Padding is needed between a child's hand, 40 mm wide, and the hard shell over its back.

- The shell's inside has flat walls 43 mm apart, shoulders of 8.5 mm radius and a crown of 42.5 mm radius.
- Distances along the shell run from its datum at the knuckle axis. The crown's edges are at 20 and 46 mm. At the foot of the shoulders the shell reaches from 14.7 to about 50 mm.
- A palm strap 2 mm thick covers both walls, up to 11.5 mm below the inside of the crown.
- On the thumb-side wall the shell continues behind the strap, to 56 mm back and 26 mm below the shoulder. The strap's rear edge leaves the shoulder at 47 mm and runs down and forward at 14°. On the little finger's side the shell continues 4 to 5 mm behind that edge, down to 16 mm below the shoulder.
- Two metal flanges, 0.6 mm high, stand on the crown 41 mm back, 9.3 mm to each side of the middle.
- More such flanges stand on the walls, under the strap. The front one on each wall, 19 mm back, reaches 1.8 mm above the strap. The rear one on the little finger's side reaches 1.6 mm out behind it.
- Worn all day, with sweat. 40 a year.

Soft foam sheet 2 mm thick suits this place. It is thicker than the 0.6 mm flanges, so they sink into it, and it matches the strap, so the hand feels no step where they meet. Between the walls lie the strap's two layers and, behind them, the foam's tail and flap. Either pair leaves 39 mm, and the strap, the foam and the flesh must give the remaining millimetre.

It is cut flat by laser, which needs no tool for a pattern that changes with each child, then laid warm into the shell and glued. The pattern is worked out for the smaller radius inside the shell, so it lies without wrinkles.

At the crown the foam stands out 1.5 mm past the shell's front edge and 3 mm past its rear edge, so skin meets foam before it meets a cut edge. Along both walls it stops 0.1 mm above the strap. On the thumb side a tail runs down behind the strap and covers the bare wall there. It ends 6 mm below the shell's tip, so skin meets foam there too.

On the little finger's side a flap 7 mm wide runs 17 mm down, 0.5 mm behind the strap's rear edge. Without it, a strip of hard wall 4 to 5 mm wide would lie bare behind the strap, with its cut edge and part of a metal flange. The flap stands out 1.4 mm below the shell and almost 3 mm behind it.

The part in build123d (millimetres):

```python
"""Cap liner. x runs back along the shell from the knuckle axis, y up to the crown, and z toward the thumb from the outer face of the wall on the little finger's side."""

from collections import namedtuple
from math import cos, radians, sin
from build123d import *

HAND_WIDTH = 66
BAR_THICK = 5
ARM_THICK = 4
BAR_Y = HAND_WIDTH / 2 - BAR_THICK  # inner faces
ARM_Y = BAR_Y - ARM_THICK
SHEET = 2.5
LINER = 2
LINER_HEM = 3.5  # the cap's liner ends under the shoulders, where the palm strap takes over
CAP_Y = ARM_Y
CAP_CROWN, CAP_CROWN_ANGLE, CAP_SHOULDER = 45, 32, 11
CAP_FLAT = (CAP_Y - CAP_SHOULDER - (CAP_CROWN - CAP_SHOULDER) * sin(radians(CAP_CROWN_ANGLE / 2))) / cos(radians(CAP_CROWN_ANGLE / 2))
CAP_BENDS = [(-3, 0, 90 - CAP_CROWN_ANGLE / 2, CAP_SHOULDER), (CAP_FLAT, 0, CAP_CROWN_ANGLE, CAP_CROWN), (CAP_FLAT, 0, 90 - CAP_CROWN_ANGLE / 2, CAP_SHOULDER)]
CAP_FRONT = 20
CAP_LINER_PATTERN = [(13.5, -LINER_HEM, 1), (47, -LINER_HEM, 0), (42.8, -20.5, 1), (50, -20.5, 2), (54, -6, 10),  # flap behind the strap, on the little finger's side
                     (49, 11.5, 20), (49, 41.5, 20), (54, 58, 20), (58.5, 69, 5), (58, 76, 8), (62, 85, 2), (58, 87, 2), (48, 71.5, 2), (43.5, 70, 1), (47.2, 54.6, 0), (13.5, 54.6, 1),
                     (CAP_FRONT - 1.5, 35.5, 20), (CAP_FRONT - 1.5, 15.5, 20)]
Bend = namedtuple("Bend", "start along across angle radius width")


def form_of(rows, depth=SHEET / 2):
    """The bends of a form, laid out flat for a sheet whose middle lies depth inside the shell's outer face."""
    form = []
    for side in (1, -1):
        around, saved = 0, Vector()
        for flat, skew, angle, radius in (row for row in rows if row[2] * side > 0):
            along = Vector(cos(radians(skew)), sin(radians(skew)))
            across, turn = Vector(-along.Y, along.X) * side, radians(abs(angle))
            form.append(Bend(Vector(0, side * (around + flat)) - saved, along, across, angle, radius, turn * (radius - depth)))
            around += flat + turn * (radius - SHEET / 2) / along.X
            saved += across * turn * (depth - SHEET / 2)
    return form


def into(bend, spot):
    """How far a spot of the flat pattern lies into a bend, from 0 to 1."""
    return min(max((spot - bend.start).dot(bend.across) / bend.width, 0), 1)


def on(form, spot):
    """Where a spot of the flat pattern lies once draped, on the shell's outer face and with z toward the skin."""
    place, spot = Location(), Vector(spot)
    for bend in form:
        if share := into(bend, spot):
            centre = bend.start + Vector(0, 0, bend.radius)
            place = place * Pos(centre) * Location((0, 0, 0), bend.along, bend.angle * share) * Pos(-centre - bend.across * bend.width * share)
    return place * Pos(spot)


def carried(form, lining, spot):
    """A spot of the shell's pattern in the pattern of its liner, which is shorter round every bend."""
    moved = Vector(spot)
    for outer, inner in zip(form, lining):
        moved -= outer.across * into(outer, Vector(spot)) * (outer.width - inner.width)
    return moved.X, moved.Y


def pattern(corners):
    """A flat pattern: a polygon with a radius at each corner."""
    with BuildSketch(mode=Mode.PRIVATE) as flat:
        with BuildLine():
            Polyline([corner[:2] for corner in corners], close=True)
        make_face()
        for *corner, radius in (corner for corner in corners if corner[2]):
            fillet(flat.vertices().sort_by_distance(Vector(*corner))[0], radius)
    return flat.face()


def draped(form, flat, start, thick):
    """A flat pattern bent over its form, from start to start + thick inside the shell's outer face."""
    def point(spot, depth):
        return (on(form, spot) * Pos(0, 0, depth)).position

    def panel(corners):
        return Face(Wire.make_polygon([point(spot, start) for spot in corners]))

    def line(bend, past):
        return [bend.start + bend.across * past + bend.along * run for run in (box.min.X - 5, box.max.X + 20)]

    box, rim = flat.bounding_box(), [edge @ (k / 8) for edge in flat.edges() for k in range(8)]
    parts, borders = [], []
    for bend in form:
        a, b = line(bend, 0)
        section = Face(Wire.make_polygon([point(a, start), point(b, start), point(b, start + thick), point(a, start + thick)]))
        axis = Axis(point(a, bend.radius), point(b, 0) - point(a, 0))
        parts.append(Solid.revolve(section, abs(bend.angle), axis if bend.angle > 0 else axis.reverse()))
    for bend in sorted(form, key=lambda b: b.start.Y):
        borders += [line(bend, 0), line(bend, bend.width)][::1 if bend.angle > 0 else -1]
    first, last = (pick(form, key=lambda b: b.start.Y) for pick in (min, max))
    below, above = ([(spot - b.start).dot(b.across) for spot in rim] for b in (first, last))
    borders = [line(first, max(below) + 2 if first.angle < 0 else min(below) - 2), *borders, line(last, max(above) + 2)]
    for (a, b), (d, c) in zip(borders[::2], borders[1::2]):
        parts.append(Solid.extrude(panel([a, b, c, d]), point((a + c) / 2, thick) - point((a + c) / 2, 0)))
    knife = []
    for edge in flat.edges():
        steps = max(round(edge.length / 1.5), 4)
        spots = [edge @ (k / steps) for k in range(steps + 1)]
        rails = [Edge.make_spline([point(spot, depth) for spot in spots], parameters=list(range(steps + 1))) for depth in (start - 0.5, start + thick + 0.5)]
        knife.append(Face.make_surface_from_curves(*rails))
    halves = parts[0].fuse(*parts[1:]).split(Shell(knife), keep=Keep.ALL)
    return next(half for half in halves if half.is_inside(point(flat.center(), start + thick / 2)))


CAP_FORM = form_of(CAP_BENDS)
CAP_LINING = form_of(CAP_BENDS, SHEET + LINER / 2)


def cap_liner_pattern():
    return pattern([(*carried(CAP_FORM, CAP_LINING, (u, v)), radius) for u, v, radius in CAP_LINER_PATTERN])


shell = draped(CAP_LINING, cap_liner_pattern(), SHEET, LINER)
with BuildPart() as liner:
    add(shell)

result = liner.part
```
